This is the body of a bench mini centrifuge; it carries motor, lid and latch. Datum: spindle axis and bench; y runs rearward, z up; mm.

- Motor mounts: three grommets, bore 6, from z 46 to 56, at radius 25 (90°, 210°, 330°).
- Spinning hub: neck 13.6 across, cone radius 26.5 with its edge at z 60.75.
- Base: posts end at z 49, radius 52, same angles; 2.9 screws. Its edge, 2 wide and 72.6 in outer radius, ends at z 10 and bears the housing's ribs.
- Lid: 3 mm pins, knurled for 9 under their heads, at y 75.3, z 44.5; knuckles 12.4 wide at x ±16.5; edge radius 71.4; front tabs 10.5 wide at x ±19, peg 4 wide at x 0.
- Latch: button 28.4 x 7 at z 18, 3.4 rod behind it, spring ending at y -45.
- Plunger: 4 mm stem at (-11, -49.5), rising 7 until its shoulder, at z 37, is stopped; pad 5.2 wide at x 0, under the lid's peg.
- Rear, z 20: switch cut-out 19.2 x 12.9 at x 18; 8 mm jack at x -18.
- Leads: 1.4 mm, two held under the deck at each of x ±45, y 0.
- A 2 mL spill stays off the motor. Ethanol wipes.
- 30,000 a year; at most four mould slides.

Nearly everything mounts on this piece, so one ABS moulding with 2 mm walls holds all the positions together. The four slides go to the front openings, the rear openings and the two pin holes; everything else is drawn along the vertical pull.

The deck lies at z 60.5 with a dish sunk to 58. The dish holds about 10 mL. A lip round the shaft opening rises to 62, under the hub's cone, so an overflow runs outward and not onto the motor.

Three spigots, 10 mm long, pass through the grommets and limit how far the screws can squeeze them. The hinge block is hollow between and beside its notches, which keeps thick plastic out of it. Pin holes are 2.98 mm, for a press fit.

The plunger's socket hangs from the deck and ends at z 44, so its mouth is the stop after 7 mm. A slotted rib guides the latch's rod and seats its spring.

The model, in CadQuery:

```python
"""Housing."""

import cadquery as cq
from math import cos, radians, sin, tan

SIDES = (-1, 1)
WALL, DRAFT = 2, 1.5
SKIRT_R, SKIRT_Z = 75, 6
RIM_R, RIM_Z, ARCH_R = 73, 52.5, 275  # the rim is highest at the sides
WAIST = (74.4, 30)
LIP_R, LIP_H = 72, 1.5  # groove for the lid's edge
DECK_R, DECK_Z, DISH_R, DISH_Z = 68, 60.5, 41, 58
WELL_R, WELL_H = 14, 4  # spill lip under the hub
TAIL_Y, TAIL_X, FLANK = 80, 35, (58, 44)  # rear wall
EYE_W, EYE_H, EYE_Z = 7.6, 3.6, 36
NOSE_W, NOSE_H, NOSE_Z = 5, 4.4, 35
PORT_X, PORT_Z, ROCKER_CUT, JACK_D = 18, 20, (19.2, 12.9), 8  # rear switch and jack
PILOT = 2.3
BOSS_D = 6
THIRDS = (90, 210, 330)
CEILING = DISH_Z - WALL
TOWER_R, TOWER_Z = 52, 49  # case screws
REST_R, REST_ANGLES = 70.8, (30, 150, 248, 292)  # ribs that stand on the base's edge beside its feet
FORK_X, FORK_Z, LEAD_D = 45, 46, 1.4  # two forks that grip the leads
DOME_R = 71.4
HINGE_Y = 75.3
HINGE_Z = 44.5
BLOCK_W, BLOCK_R = 64, 3.5  # hinge block
KNUCKLE_X = 16.5
NOTCH_W = 13
NOTCH_DROP = 5
PIN_WALL = 3.5  # beside each notch
PIN_D = 3
PIN_X = 6.5
PIN_L = BLOCK_W / 2 - PIN_X
TAB_X = 19
TAB_W = 10.5
TABS = (-TAB_X, TAB_X)
BUTTON_W = 28.4
BUTTON_H = 7
BUTTON_Z = 18
PLAY = 0.2
LATCH_Y = -60
HOOK_TOP = 39
ROD_D = 3.4
SPRING_L = 15
RIB_Y = LATCH_Y + SPRING_L
PLUNGER_AT = (-11, -49.5)
PLUNGER_D = 4
POP = 7
ARM_Z = 30.5
ARM_T = 2.5
WEB_H = 4
PAD_SLOT = 5.6
TRAY_Z = 10
DAM_Z = 28
MOUNT_R = 25
GROMMET_H = 10
GROMMET_Z = CEILING - GROMMET_H


def polar(r, angle, z=0):
    return (r * cos(radians(angle)), r * sin(radians(angle)), z)


def turned(*outline, rounds=()):
    """A body of revolution about z from (r, z) corners; rounds: (corner, radius)."""
    section = cq.Sketch().polygon([*outline, outline[0]])
    for corner, radius in rounds:
        nearest = cq.selectors.NearestToPointSelector((*outline[corner], 0))
        section = section.vertices(nearest).fillet(radius).reset()
    return cq.Workplane("XZ").placeSketch(section).revolve(360, (0, 0, 0), (0, 1, 0))


def drafted(plane, width, height, depth, taper=0.6, radius=0):
    """A block that stands on a plane and narrows away from it."""
    base = cq.Workplane(plane)
    if radius:
        outline = cq.Sketch().rect(width, height).vertices().fillet(radius).reset()
        return base.placeSketch(outline).extrude(depth, taper=taper)
    if taper > 0 and plane.zDir.z > 0:
        return base.rect(width, height).extrude(depth, taper=taper)
    trim = 2 * depth * tan(radians(taper))
    return base.rect(width, height).workplane(offset=depth).rect(width - trim, height - trim).loft()


def up(x, y, z):
    return cq.Plane((x, y, z), (1, 0, 0), (0, 0, 1))


def down(x, y, z):
    return cq.Plane((x, y, z), (1, 0, 0), (0, 0, -1))


def forward(x, y, z):
    return cq.Plane((x, y, z), (1, 0, 0), (0, -1, 0))


def under_rim(drop):
    """All that lies below the arched rim, lowered by drop."""
    return cq.Workplane("YZ", origin=(0, 0, RIM_Z - drop - ARCH_R)).circle(ARCH_R).extrude(2 * SKIRT_R, both=True)


def tail(inset):
    """Plan of the tail that carries the hinge."""
    corners = [FLANK, (TAIL_X, TAIL_Y), (-TAIL_X, TAIL_Y), (-FLANK[0], FLANK[1])]
    plan = cq.Wire.makePolygon([cq.Vector(x, y, 0) for x, y in corners], close=True)
    plan = plan.fillet2D(6, cq.Workplane(obj=plan).vertices(">Y").vals())
    return plan.offset2D(-inset)[0] if inset else plan


def case(inset):
    """The housing's form, inset from its skin."""
    form = (
        cq.Workplane("XZ")
        .moveTo(SKIRT_R - inset, SKIRT_Z)
        .threePointArc((WAIST[0] - inset, WAIST[1]), (RIM_R - inset, RIM_Z + 1))
        .lineTo(0, RIM_Z + 1)
        .lineTo(0, SKIRT_Z)
        .close()
        .revolve(360, (0, 0, 0), (0, 1, 0))
    )
    rear = cq.Workplane(obj=tail(inset)).toPending().extrude(RIM_Z - SKIRT_Z, taper=DRAFT)
    form = form.union(rear.translate((0, 0, SKIRT_Z)))
    form = form.intersect(under_rim(inset + LIP_H if inset else 0))
    if not inset:
        groove = turned((0, 30), (LIP_R - 0.2, 30), (LIP_R + 0.1, DECK_Z), (0, DECK_Z))
        form = form.cut(groove.cut(under_rim(LIP_H)))
    return form.union(
        turned((0, 30), (DECK_R - inset, 30), (DECK_R - 0.4 - inset, 51 - 0.3 * inset), (60.5 - 0.55 * inset, DECK_Z - inset),
               (DISH_R + 0.3 * inset, DECK_Z - inset), (DISH_R - 4 + 0.3 * inset, DISH_Z - inset), (0, DISH_Z - inset),
               rounds=[(2, 16 - inset), (3, 10 - inset), (4, 4 - inset), (5, 3 + inset)])
    )


def front_windows():
    """Two half-moon windows, the square one, and the opening for the button."""
    eyes = (
        cq.Workplane(forward(0, -DECK_R, EYE_Z))
        .pushPoints([(s * TAB_X, 0) for s in SIDES])
        .ellipse(EYE_W / 2, EYE_H)
        .extrude(14)
    )
    lower = cq.Workplane(forward(0, -DECK_R, EYE_Z - EYE_H)).rect(2 * DECK_R, 2 * EYE_H).extrude(14)
    return (
        eyes.cut(lower)
        .union(drafted(forward(0, -DECK_R, BUTTON_Z), BUTTON_W + PLAY, BUTTON_H + PLAY, 14, 0, 2))
        .union(drafted(forward(0, -DOME_R, NOSE_Z), NOSE_W, NOSE_H, 10, 0, 0.4))
    )


def rear_windows():
    return (
        cq.Workplane(forward(0, TAIL_Y - 1, PORT_Z))
        .moveTo(PORT_X, 0)
        .rect(*ROCKER_CUT)
        .moveTo(-PORT_X, 0)
        .circle(JACK_D / 2 + 0.1)
        .extrude(2 * WALL, both=True)
    )


def pin_hole(side, d):
    return cq.Workplane("YZ", origin=(side * (PIN_X - 1), HINGE_Y, HINGE_Z)).circle(d / 2).extrude(side * (PIN_L + 10))


def block_cores():
    """The hinge block is hollow between and beside its notches."""
    inner, outer, end = KNUCKLE_X - NOTCH_W / 2 - PIN_WALL, KNUCKLE_X + NOTCH_W / 2 + PIN_WALL, BLOCK_W / 2 - WALL
    spans = [(-end, -outer), (-inner, inner), (outer, end)]
    return [drafted(up((a + b) / 2, HINGE_Y, HINGE_Z - 8), b - a, 3.2, 9.6) for a, b in spans]


def notches():
    return [drafted(up(s * KNUCKLE_X, HINGE_Y + 1, HINGE_Z - NOTCH_DROP), NOTCH_W, 16.6, 10, -1) for s in SIDES]


def channel(grow):
    """Plan of the channel rib, grown on all sides."""
    outer, inner, front, back, end = 7 + grow, 5.8 - grow, -grow, 1.2 + grow, 8 + grow
    return [(-outer, front), (outer, front), (outer, end), (inner, end),
            (inner, back), (-inner, back), (-inner, end), (-outer, end)]


mid_wall = case(WALL / 2)  # ribs end inside the wall

housing = case(0)
block = drafted(up(0, HINGE_Y, HINGE_Z - 5), BLOCK_W + 2, 2 * BLOCK_R + 0.2, BLOCK_R + 5, 1, 3.4)
block = block.faces(">Z").edges().fillet(3)
housing = housing.union(block.intersect(drafted(up(0, HINGE_Y, HINGE_Z - 5), BLOCK_W + 0.05, 20, 10, 0.5)))
for hollow in [case(WALL), *block_cores()]:
    housing = housing.cut(hollow)

# floors of the notches, each on two ribs
floor = drafted(down(0, 0, 1.8), NOTCH_W + 2 * PIN_WALL + 0.6, 12, WALL + 1.8, 2)
floor_ribs = [drafted(down(s * (NOTCH_W + PIN_WALL) / 2, 0.15, -1), 1.5, 11.8, 8) for s in SIDES]
for s in SIDES:
    for piece in [floor, *floor_ribs]:
        housing = housing.union(piece.translate((s * KNUCKLE_X, HINGE_Y - 3.4, HINGE_Z - NOTCH_DROP)))
for opening in [*notches(), *[pin_hole(s, PIN_D - 0.02) for s in SIDES]]:
    housing = housing.cut(opening)

# the plunger's socket, and two ribs that guide its pad
mouth, bore = ARM_Z + ARM_T + WEB_H + POP, (PLUNGER_D + PLAY) / 2
socket = turned((bore, mouth), (bore + 1.2, mouth), (bore + 1.4, DECK_Z - 1.5), (bore - 0.17, DECK_Z - 1.5))
housing = housing.union(socket.translate((*PLUNGER_AT, 0)))
for s in SIDES:
    guide = drafted(down(s * (PAD_SLOT + 1.5) / 2, -DOME_R + 0.4, HOOK_TOP + 2), 1.5, 4.4, HOOK_TOP + 2 - DAM_Z, 0.5)
    housing = housing.union(guide.intersect(mid_wall))

# slots for the lid's tabs and peg
slots = (
    cq.Workplane(up(0, 0, HOOK_TOP - 2))
    .pushPoints([(x, -DECK_R) for x in TABS])
    .rect(TAB_W + 1, 20)
    .moveTo(0, -DECK_R)
    .rect(PAD_SLOT, 20)
    .extrude(10)
)
ring = cq.Workplane(up(0, 0, HOOK_TOP - 2)).circle(LIP_R).circle(DECK_R + 0.4).extrude(10)
housing = housing.cut(slots.intersect(ring))
housing = housing.cut(front_windows()).cut(rear_windows())

# shaft opening inside its spill lip
housing = housing.union(turned((0, CEILING + 1), (WELL_R + 2, CEILING + 1), (WELL_R + 1.8, DISH_Z + WELL_H), (0, DISH_Z + WELL_H)))
housing = housing.cut(turned((0, CEILING), (WELL_R, CEILING), (WELL_R + 0.2, DISH_Z + WELL_H), (0, DISH_Z + WELL_H)))

# spigots for the grommets, bosses for the case screws
spigot = turned((PILOT / 2, GROMMET_Z), (BOSS_D / 2 - 0.1, GROMMET_Z), (BOSS_D / 2, CEILING), (PILOT / 2 - 0.1, CEILING))
tower = turned((PILOT / 2, TOWER_Z), (BOSS_D / 2, TOWER_Z), (BOSS_D / 2 + 0.15, DECK_Z - 1.5), (PILOT / 2 - 0.1, DECK_Z - 1.5))
for a in THIRDS:
    housing = housing.union(spigot.translate(polar(MOUNT_R, a))).union(tower.translate(polar(TOWER_R, a)))
rest = drafted(down(REST_R + 1.6, 0, RIM_Z), 4, 1.8, RIM_Z - TRAY_Z, 0.5)
for a in REST_ANGLES:
    housing = housing.union(rest.rotate((0, 0, 0), (0, 0, 1), a).intersect(mid_wall))

# forks for the leads
for s in SIDES:
    housing = housing.union(drafted(down(s * FORK_X, 0, DECK_Z - 1.5), 7, 1.4, DECK_Z - 1.5 - FORK_Z))
    grip = (
        cq.Workplane(forward(s * FORK_X, 0, FORK_Z))
        .slot2D(6 * LEAD_D + LEAD_D - 0.1, LEAD_D - 0.1, 90)
        .extrude(1, both=True)
    )
    lead_in = (
        cq.Workplane(forward(s * FORK_X, 0, FORK_Z + 0.5))
        .placeSketch(cq.Sketch().trapezoid(2 * LEAD_D, 1, 50))
        .extrude(1, both=True)
    )
    housing = housing.cut(grip).cut(lead_in)

# channel rib: seat of the latch spring, slotted for the rod
rib_z = BUTTON_Z - 4
rib_h = DECK_Z - rib_z
rib = (
    cq.Workplane(up(0, RIB_Y, rib_z))
    .polyline(channel(0))
    .close()
    .workplane(offset=rib_h)
    .polyline(channel(rib_h * tan(radians(0.55))))
    .close()
    .loft()
)
housing = housing.union(rib.intersect(mid_wall))
rod_slot = (
    cq.Workplane(forward(0, RIB_Y + 3, rib_z))
    .slot2D(2 * (BUTTON_Z - rib_z) + ROD_D + PLAY, ROD_D + PLAY, 90)
    .extrude(5)
)
housing = housing.cut(rod_slot)

result = housing
```
